Housing of a 60,000 rpm motor cartridge. Datum: its front face, z = 0, running rearwards.
- Holder: 28 mm bore from z = 23 to 96, with a flat face at z = 23.
- Clamp flange: 25.5 bore round the nose; presses rearwards at z = 20 inside a 31.2 recess.
- Front bearings: 19 mm outside, from z = 7.5 to 25.5 with their spacer. They take 50 N thrust rearwards and 49 N sideways, 18 mm ahead of the front face.
- Nose cap: M22 x 0.5, with a 1 mm O-ring on a 20.6 root near the front.
- Stator: 24.97 across, z = 34.5 to 78.5, bonded in; winding heads 22.5 across and 6 long at each end.
- Rear cap: spigot 25.04 across, 8 long, pressed in up to a shoulder at z = 94.
- Up to 56 l/min of air must pass from stator to nose without crossing the greased bearings.
- 5 bar inside if the nose blocks; coolant outside. 300 a year.

Bearings, stator and holder must share one axis, so both bores are ground true to the outside. Stainless 420 can be hardened and tempered for that, and the exposed nose resists coolant. The sleeve is turned from both ends.

A 31 mm collar, 3 thick, is squeezed between flange and holder. Behind it 57 mm is ground to 27.995, for 0.005 of play. The last 14 mm drops to 27.8, because the pressed-in cap swells the sleeve there, and the smaller end also leads it into the bore.

The front bearings stop against a shoulder with a 16.8 bore. Ten broached grooves, 1.6 wide and 1.1 deep, run past them and through that shoulder. They give 18 mm² for the air.

The wall over the stator is 1.5 mm. At 5 bar its hoop stress is 0.5 x 12.5 / 1.5 = 4 MPa. The mouth is 22.2 across with a lead-in chamfer, so the O-ring is squeezed 0.2 and not cut.

The part in CadQuery (millimetres):

```python
"""Motor sleeve."""

import cadquery as cq


def steps(*rows, edge=0.3, bore=False):
    """Outline of a stepped shaft or bore from z = 0: rows are (diameter, end); outside edges are broken."""
    side = -1 if bore else 1
    points, start = [], 0
    for k, (d, end) in enumerate(rows):
        broken = d - 2 * side * edge
        rises = k == 0 or side * (d - rows[k - 1][0]) > 2 * edge + 0.05
        falls = k == len(rows) - 1 or side * (d - rows[k + 1][0]) > 2 * edge + 0.05
        points += [(broken, start), (d, start + edge)] if rises else [(d, start)]
        points += [(d, end - edge), (broken, end)] if falls else [(d, end)]
        start = end
    return points


SLIDE = 0.005
MOTOR_D = 28
NOSE_D = 25.4
COLLAR_D, COLLAR_L = 31, 3  # on the motor sleeve
FRONT_SEAT_D, FRONT_W = 19, 5
OUTER_LAND = 16.8
SPACER_L = 8
CORE_D = 25
NOSE_L, NOSE_CHAMFER, FIT_END, SLEEVE_L = 23, 1, 80, 94
SLEEVE_TAIL_D = 27.8  # leads into the holder, and has room to swell over the rear cap
BEARING_AT, CORE_AT, SHOULDER_L, HEAD_ROOM_D = 7.5, 34.5, 2, 24
SHOULDER_AT = BEARING_AT + 2 * FRONT_W + SPACER_L
NOSE_THREAD, NOSE_MOUTH = (22, 0.5, 2.2, 5.5), 22.2  # the O-ring seals in the mouth
NOSE_RELIEF = (NOSE_MOUTH, NOSE_THREAD[3], 7)
AIR_GROOVES, AIR_GROOVE_W, AIR_GROOVE_DEPTH = 10, 1.6, 1.1
SLEEVE_OUT = steps((NOSE_D, NOSE_L - COLLAR_L), (COLLAR_D, NOSE_L), (MOTOR_D - SLIDE, FIT_END), (SLEEVE_TAIL_D, SLEEVE_L), edge=0.1)
SLEEVE_OUT[:2] = (NOSE_D - 2 * NOSE_CHAMFER, 0), (NOSE_D, NOSE_CHAMFER)
SLEEVE_OUT[-3] = (SLEEVE_TAIL_D, FIT_END + 1)
SLEEVE_IN = steps((NOSE_MOUTH, NOSE_THREAD[2]), (NOSE_THREAD[0] - NOSE_THREAD[1], NOSE_RELIEF[2]), (FRONT_SEAT_D, SHOULDER_AT),
                  (OUTER_LAND, SHOULDER_AT + SHOULDER_L), (HEAD_ROOM_D, CORE_AT), (CORE_D, SLEEVE_L), edge=0.1, bore=True)
SLEEVE_IN[:2] = (NOSE_MOUTH + 0.5, 0), (NOSE_MOUTH, 0.6)  # lead-in for the O-ring


def turned(outline):
    """The solid between an outline and the axis."""
    points = [(0, outline[0][1]), *[(d / 2, z) for d, z in outline], (0, outline[-1][1])]
    return cq.Workplane("XZ").polyline(points).close().revolve(360, (0, 0, 0), (0, 1, 0))


def band(d, start, end):
    """A plain disc."""
    return cq.Workplane("XY").workplane(offset=start).circle(d / 2).extrude(end - start)


def thread(d, pitch, start, end):
    return band(d, start, end)


# grooves that lead the air round the front bearings
grooves = (
    cq.Workplane("XY")
    .polarArray(FRONT_SEAT_D / 2 + AIR_GROOVE_DEPTH - FRONT_SEAT_D / 8, 0, 360, AIR_GROOVES)
    .rect(FRONT_SEAT_D / 4, AIR_GROOVE_W)
    .extrude(CORE_AT)
)

result = (
    turned(SLEEVE_OUT)
    .cut(turned(SLEEVE_IN))
    .cut(thread(*NOSE_THREAD))
    .cut(band(*NOSE_RELIEF))
    .cut(grooves)
)
```
